Thirty thousand office chairs a year need a cover under the seat that hides the board's raw underside and the stapled edge of its fabric. With the column's axis and the board's underside as datum (front at −y), the board is 12 mm thick, 458 mm wide and runs from y −288 to 147 with rounded corners and 1 mm of fabric round its edge; a steel plate of 176 x 240 mm, centred on the axis, and two arm supports, about 79 mm wide, centred near y 15 and reaching in from the sides to x ±126, must bear directly on the board, the arms' necks passing 2.2 mm under its edge. A plastic guard 92 mm wide hangs on the plate's front; it reaches forward to y −128 and up to 3.5 mm below the board, and the cover must clear it. The cover carries no load but knocks from hands and knees, and is fixed by 3.5 mm wood screws at (±165, −230), (±185, −90) and (±150, 95).

With only knocks to bear, the shell is a shallow polypropylene tray with a 3 mm wall, injection moulded. Its rim rises to the board's upper face and stands about 1 mm off the fabric, so it hides the edge without rubbing. The floor lies 5 mm below the board, which leaves room for the turned fabric and its staples.

The steel plate and the arms must clamp on wood, not on plastic that creeps. So the floor has an opening of about 180 x 244 mm in the middle and a window for each arm. The windows also notch the rim, up to 1.5 mm below the board, so that the arms' necks can pass. At the front of the middle opening a notch runs on to y −131 to clear the guard.

At the rear the opening ends at y 122, which clears the plate by 2 mm. The fabric is turned 20 mm under the board and ends there at y 123 to 127, so an opening that reached as far as at the guard, to y 131, would show 4 to 8 mm of its edge behind the plate.

At the front the guard fills only 92 mm of the opening's 180 mm, so with the whole edge at y −131 a strip of raw board 44 mm long and 11 mm deep would show on each side of it, in front of the plate. There the edge lies at y −122, and only the notch, 96 mm wide, runs on to y −131.

At each screw a boss 5 mm tall stands on the board, so tightening does not bow the floor. The screw heads sink into countersinks. One degree of draft and no undercuts let it leave a plain two-part mould.

The part in CadQuery (millimetres):

```python
"""Under shell."""

import math
import cadquery as cq

PLATE_LENGTH = 240
PLATE_REACH = 88
BOARD = 12
SEAT_HALF = [(0, -298, 1100), (217, -269, 66), (232, -60, 1500), (222, 130, 80), (0, 153, 1200)]
SHELL_WALL, SHELL_DEPTH, SHELL_ROOM = 3, 8, 5
SHELL_SCREWS = [(x * side, y) for x, y in ((165, -230), (185, -90), (150, 95)) for side in (-1, 1)]
ARM_AT = (294, 13, 471)
GUARD_NOTCH = (96, 20, 3, (0, -121))  # width, length, corner radius, middle


def tan(degrees):
    return math.tan(math.radians(degrees))


def symmetric(half):
    """A whole outline from its corners on +x."""
    return [*half, *((-x, y, r) for x, y, r in half[::-1] if x)]


def oblong(width, length, radius=0, at=(0, 0)):
    return [(at[0] + i * width / 2, at[1] + j * length / 2, radius) for i, j in ((1, -1), (1, 1), (-1, 1), (-1, -1))]


def outline(corners, z, inset=0):
    """A wire at height z round convex anticlockwise corners (x, y, radius), set in by inset."""
    runs = []
    for before, (x, y, radius), after in zip([corners[-1], *corners], corners, [*corners[1:], corners[0]]):
        into = cq.Vector(x - before[0], y - before[1]).normalized()
        out = cq.Vector(after[0] - x, after[1] - y).normalized()
        corner = cq.Vector(x, y) + cq.Vector(0, 0, 1).cross(into + out) * (inset / (1 + into.dot(out)))
        reach = (radius - inset) * math.tan(into.getAngle(out) / 2) if radius else 0
        runs.append((corner - into * reach, corner + out * reach, radius))
    path = cq.Workplane("XY", origin=(0, 0, z)).moveTo(runs[-1][1].x, runs[-1][1].y)
    for start, end, radius in runs:
        path = path.lineTo(start.x, start.y)
        if radius:
            path = path.tangentArcPoint((end.x, end.y), relative=False)
    return path.close().val()


def drafted(corners, start, end, draft=0, inset=0):
    """An outline extruded from height start to end, narrowing by the draft."""
    wires = [outline(corners, z, inset + abs(z - start) * tan(draft)) for z in (start, end)]
    return cq.Workplane(obj=cq.Solid.makeLoft(wires, True))


def turned(points):
    """A profile of (radius, z), revolved about z."""
    return cq.Workplane("XZ").polyline(points).close().revolve(360, (0, 0), (0, 1))


SEAT = symmetric(SEAT_HALF)


def tray(wall):
    body = drafted(SEAT, BOARD + wall, wall - SHELL_DEPTH, 1, wall - SHELL_ROOM)
    return body.faces("<Z").edges().fillet(9 - wall)


def arm_windows():
    """They notch the shell's rim, so that the arms' necks keep their depth."""
    side = [(ARM_AT[0] - x, y, r) for x, y, r in ((45, 30, 0), (85, 43, 20), (171, 43, 8))]
    window = drafted([*side, *((x, -y, r) for x, y, r in side[::-1])], -1.5, -10, -2)
    return [window.rotate((0, 0, 0), (0, 0, 1), turn).translate((0, ARM_AT[1] + 2, 0)) for turn in (0, 180)]


shell = tray(0).faces(">Z").edges().fillet(1.5).cut(tray(SHELL_WALL))

floor = SHELL_WALL - SHELL_DEPTH
boss = turned([(0, floor), (4.7, floor), (4.5, 0), (0, 0)])
screw = turned([(0, -SHELL_DEPTH), (3.6, -SHELL_DEPTH), (3.5, 1 - SHELL_DEPTH), (2, 2.5 - SHELL_DEPTH), (2, 0), (0, 0)])
for x, y in SHELL_SCREWS:
    shell = shell.union(boss.translate((x, y, 0))).cut(screw.translate((x, y, 0)))

# mechanism and arms bear on the board; the floor closes up to the plate, and a notch clears the guard on its front
for opening in [drafted(oblong(2 * PLATE_REACH + 4, PLATE_LENGTH + 4, 12), 0, -10, 2), drafted(oblong(*GUARD_NOTCH), 0, -10, 2), *arm_windows()]:
    shell = shell.cut(opening)

result = shell
```
